Frame of a vertical belt axis, 100 mm stroke. Datum in mm: v up from mid-stroke, u across, w forward from the rail seat.

- Rail: 15 wide, 200 long, u -29; M3 at v 0, ±40, ±80.
- Slide: passes in front from w 13.
- Belt, wheels, clamp: reach w -5.1, within u -11 to 17.2.
- Pulley: 22 across, v 133. Motor bracket behind, at w -8: M4 at v 133 ±19, u ±34.5.
- Idler bracket: v -111.5, M4 at u ±32; jacks against the rail end and a 4 mm pin at v -98, u 23.5.
- Carriage behind: M4 at v -23, 70, u ±42; 4 mm pins at u 26.
- End caps: v -125.5, 166.5; M3 at u ±24, w -4.
- Stop pin: 8 mm, v 117.5, u -27.
- Home switch: M3, v 117, u 22.5, 29.5; lead v 100, u 15.
- Air tube: 6 mm, v 109.5, u -42.5.
- Motor cover: M3, v 84.5, u 24, 42.
- Pulley guard: M3, v 140, u ±29.5.

Belt 157 N, slide moment 4 N m. Yearly 400.

Rail seat, belt trough and side walls all run the full 292 mm, so this is a 6063-T6 extrusion. An extruded face is not true enough for a rail. The seats carry 0.5 mm of stock and are milled, together with a shoulder 1.5 mm high that sets the rail straight.

The back is 8 mm thick, which gives M4 eleven threads and lets the carriage screws sink 4.2 mm, below the seat. The trough is 5.8 mm deep. It clears the wheels by 0.7 mm and leaves a 2.2 mm floor.

Side walls 3 mm thick stand up to w 11, 2 mm short of the slide. They stiffen the body and cover the belt from the side.

A 26 mm hole passes the pulley, so motor and pulley come in from behind as one unit. Below v -100 the shoulder is milled away for the idler bracket. Stop pin and jack pin are pressed in. The carriage pins slip in, so the axis can come off and go back to the same place.

The part in build123d (millimetres):

```python
"""Z body, drawn lying on its back: v is x, u is y, w is z."""

from functools import cache
from build123d import *

UP = (0, 0, 1)
DOWN = (0, 0, -1)
RIGHT = (1, 0, 0)
LEFT = (-1, 0, 0)
pitch = {3: 0.5, 4: 0.7, 5: 0.8, 6: 1, 8: 1.25}
tap_drill = {3: 2.5, 4: 3.3, 5: 4.2, 6: 5, 8: 6.8}
clear = {3: 3.4, 4: 4.5, 5: 5.5, 6: 6.6, 8: 9}
head_room = {3: 6.2, 4: 8, 5: 9}
dowel_d = 4
dowel_tight = 3.97
dowel_slip = 4.03
lead_in = 0.4
gauge_11 = 3.04
base_x = 225
post_y = 422
post_web_y = 22
beam_z, beam_back, beam_bolt_u = 434, -76, 44
body_u, body_wall, body_back, lip_w, trough, trough_w, seat_stock, shoulder = 50, 3, -8, 11, (-13, 19.5), -5.8, 0.5, (-17, 1.5)
half_travel = {"X": 150, "Y": 150, "Z": 50}
motor_v = {"X": 195, "Y": 195, "Z": 133}
seat_u = {"X": 40, "Y": 41, "Z": 46}
lead_d, lead_hole = 5.5, {"X": (200, 43.5), "Y": (226.5, 31), "Z": (100, 15)}
rail_u, rail_over, z_rail_u = 26, 50, -29
mgn12 = dict(w=12, h=8, pitch=25, block=(34.7, 27), under=3, top=13, holes=(15, 20), thread=3.5, at=27)  # MGN12C
mgn15 = dict(w=15, h=10, pitch=40, block=(42.1, 32), under=4, top=16, holes=(20, 25), thread=4, at=23)  # MGN15C
rail_screw_vs = (-187.5, -137.5, -87.5, -37.5, 37.5, 87.5, 137.5, 187.5)
z_rail_screw_vs = (-80, -40, 0, 40, 80)
mount_screw = (19, 34.5)
pulley_hole = 26
idler_over = 61.5
bridge_screw_u = 32
jack_u = 23.5
slide_v = 46.5
sensor_over = 60
sensor_screw = (7, 3.5)
buffer_l = 15
buffer_lanes = {"X": [(-27, 17)], "Y": [(-46, 13), (46, 13)], "Z": [(-27, 20)]}  # u, w
stop_pin_d = 8
stop_pin_tight = 7.97
stop_gap = 2
guard_v = (122, 158)
guard_screw_u = 29.5
y_mid = 252
y_body_l = 480
y_body_u = 60
y_wall_w = 6
y_front = gauge_11 - y_mid
y_port = (45, 1.5)
y_gutter_w = -4
x_seat_y = 396
x_cheek_u = (41.5, 51.5)
z_bolt_u = 42
z_dowel_u = 26
z_mid = 410.5
z_body_v = (-125.5, 166.5)
z_cap_screw = (24, -4)
x_cheek_mid = sum(x_cheek_u) / 2
z_bolt_vs = [beam_z + s * x_cheek_mid - z_mid for s in (1, -1)]
hood_z = 505
hood_lip = 14
hood_lip_us = (24, 42)
tube_hole_at, tube_hole_d = (109.5, -42.5), 8.5


def outline(*points, mode=Mode.ADD):
    """A polygon in the open sketch; a third number rounds that corner."""
    with BuildSketch(mode=Mode.PRIVATE) as sketch:
        area = sum(a[0] * b[1] - a[1] * b[0] for a, b in zip(points, points[1:] + points[:1]))
        Polygon(*[p[:2] for p in (points if area > 0 else points[::-1])], align=None)
        for r in {p[2] for p in points if len(p) > 2}:
            fillet([sketch.vertices().sort_by_distance((*p[:2], 0))[0] for p in points if p[2:] == (r,)], r)
    add(sketch.sketch, mode=mode)


def both_sides(*points):
    """The right half of an outline, and its mirror image."""
    return (*points, *[(-p[0], *p[1:]) for p in reversed(points)])


def four(a, b):
    return [(i * a, j * b) for i in (-1, 1) for j in (-1, 1)]


def block(x, y, z, mode=Mode.ADD):
    with Locations((sum(x) / 2, sum(y) / 2, sum(z) / 2)):
        Box(abs(x[1] - x[0]), abs(y[1] - y[0]), abs(z[1] - z[0]), mode=mode)


def facing(spot, way=UP):
    return Location(Plane(spot, z_dir=way))


def drilled(d, depth, spots, way=UP):
    """Holes that start at the spots, on a face that looks that way."""
    with Locations(*[facing(spot, way) for spot in spots]):
        Cylinder(d / 2, depth, align=(Align.CENTER, Align.CENTER, Align.MAX), mode=Mode.SUBTRACT)


def countersunk(d, spots, way=UP):
    """90 degree cones, d across at the face."""
    with Locations(*[facing(spot, way) for spot in spots]):
        Cone(0, d / 2, d / 2, align=(Align.CENTER, Align.CENTER, Align.MAX), mode=Mode.SUBTRACT)


def seat(d, depth, spots, way=UP):
    """Holes for a pin or spigot, with a lead-in on the face from which it comes."""
    drilled(d, depth, spots, way)
    countersunk(round(d + 2 * lead_in, 1), spots, way)


def tapped_blind(m, depth, spots, way=UP):
    drilled(m, depth, spots, way)
    drilled(tap_drill[m], depth + 3 * pitch[m], spots, way)


def counterbored(m, depth, sink, spots, way=UP):
    drilled(clear[m], depth, spots, way)
    drilled(head_room[m], sink, spots, way)


def at_level(z, spots):
    return [(x, y, z) for x, y in spots]


def around(centre, spots):
    return [(centre[0] + x, centre[1] + y) for x, y in spots]


def rail_edge(axis):
    """The side of the master rail that lies against the shoulder."""
    return z_rail_u + mgn15["w"] / 2 if axis == "Z" else -rail_u + mgn12["w"] / 2


def stage_floor(axis):
    """The inner face of a stage body as extruded, from +u to -u: seat, belt trough, shoulder, seat."""
    return ((trough[1], seat_stock), (trough[1], trough_w, 0.4), (trough[0], trough_w, 1), (trough[0], seat_stock, 0.5), (shoulder[0], seat_stock), (shoulder[0], shoulder[1]),
            (rail_edge(axis) - seat_stock, shoulder[1]), (rail_edge(axis) - seat_stock, seat_stock))


def channel(axis, back):
    inner = body_u - body_wall
    return ((body_u, back, 1), (body_u, lip_w, 1), (inner, lip_w, 1), (inner, seat_stock, 0.5), *stage_floor(axis), (-inner, seat_stock, 0.5), (-inner, lip_w, 1), (-body_u, lip_w, 1), (-body_u, back, 1))


@cache
def body_section(axis):
    with BuildSketch(Plane.YZ, mode=Mode.PRIVATE) as sketch:
        if axis == "Y":
            wall, (u, w) = y_body_u - body_wall, y_port
            half = ((y_body_u, body_back, 0.5), (y_body_u, y_wall_w, 1), (wall, y_wall_w, 1), (wall, y_gutter_w, 1), (u + 4, y_gutter_w, 1), (u + 4, w + 4, 3), (u - 4, w + 4, 3), (u - 4, seat_stock))
            outline(*half, *stage_floor(axis), *[(-q[0], *q[1:]) for q in reversed(half)])
        else:
            outline(*channel(axis, beam_back if axis == "X" else body_back))
        if axis == "X":
            inner, boss, w = body_u - body_wall, beam_bolt_u - 4.5, x_seat_y - post_y - post_web_y
            outline(*both_sides((inner, body_back, 1), (inner, w + 4.5, 1), (boss, w + 4.5, 3), (boss, w - 4.5, 3), (inner, w - 4.5, 1), (inner, beam_back + body_wall, 1)), mode=Mode.SUBTRACT)
    return sketch.sketch


body_ends = {"X": (-base_x, base_x), "Y": (y_front, y_front + y_body_l), "Z": z_body_v}


def rail_screws(axis):
    return [(v, z_rail_u) for v in z_rail_screw_vs] if axis == "Z" else [(v, s * rail_u) for s in (-1, 1) for v in rail_screw_vs]


def idler_v(axis):
    return -half_travel[axis] - idler_over


def sensor_screws(axis):
    return [(half_travel[axis] + sensor_over + sensor_screw[0], rail_u + s * sensor_screw[1]) for s in (-1, 1)]


def shoulder_end(axis):
    return -half_travel[axis] - rail_over


def stage_body(axis):
    """The section of an axis's body, its milled seats and the holes of the drive. X and Y are the machine's other two axes."""
    (v0, v1), top = body_ends[axis], shoulder[1]
    extrude(body_section(axis).moved(Pos(v0)), v1 - v0)
    block((v0, v1), (trough[1], seat_u[axis]), (0, seat_stock), Mode.SUBTRACT)
    block((v0, v1), (rail_edge(axis), -seat_u[axis]), (0, top), Mode.SUBTRACT)
    block((v0, shoulder_end(axis)), (rail_edge(axis), trough[0]), (0, top), Mode.SUBTRACT)
    drilled(3, -body_back, at_level(0, rail_screws(axis) + sensor_screws(axis)))
    drilled(4, -body_back, at_level(0, around((motor_v[axis], 0), four(*mount_screw)) + [(idler_v(axis), s * bridge_screw_u) for s in (-1, 1)]))
    drilled(pulley_hole, top - body_back, [(motor_v[axis], 0, top)])
    drilled(lead_d, top - body_back, [(*lead_hole[axis], top)])


y_bolt_sink = 4.2
z_bolts = [(v, s * z_bolt_u) for v in z_bolt_vs for s in (-1, 1)]
z_cap_screws = [(s * z_cap_screw[0], z_cap_screw[1]) for s in (-1, 1)]
hood_lip_v = hood_z - hood_lip + 4 - z_mid
jack_pin_at = (shoulder_end("Z") + dowel_d / 2, jack_u)
stop_pin_at = (half_travel["Z"] + slide_v + buffer_l + stop_gap + stop_pin_d / 2, buffer_lanes["Z"][0][0])
guard_screws = [(sum(guard_v) / 2, s * guard_screw_u) for s in (-1, 1)]


@cache
def make_z_body():
    with BuildPart() as p:
        stage_body("Z")
        counterbored(4, -body_back, y_bolt_sink, at_level(0, z_bolts))
        seat(dowel_slip, -body_back, [(v, z_dowel_u, body_back) for v in z_bolt_vs], DOWN)
        seat(dowel_tight, -body_back, [(*jack_pin_at, 0)])
        seat(stop_pin_tight, -body_back, [(*stop_pin_at, 0)])
        drilled(3, -body_back, at_level(0, [(hood_lip_v, u) for u in hood_lip_us] + guard_screws))
        drilled(tube_hole_d, seat_stock - body_back, [(*tube_hole_at, body_back)], DOWN)
        for v, way in zip(z_body_v, (LEFT, RIGHT)):
            tapped_blind(3, 7, [(v, u, w) for u, w in z_cap_screws], way)
    return p.part


result = make_z_body()
```
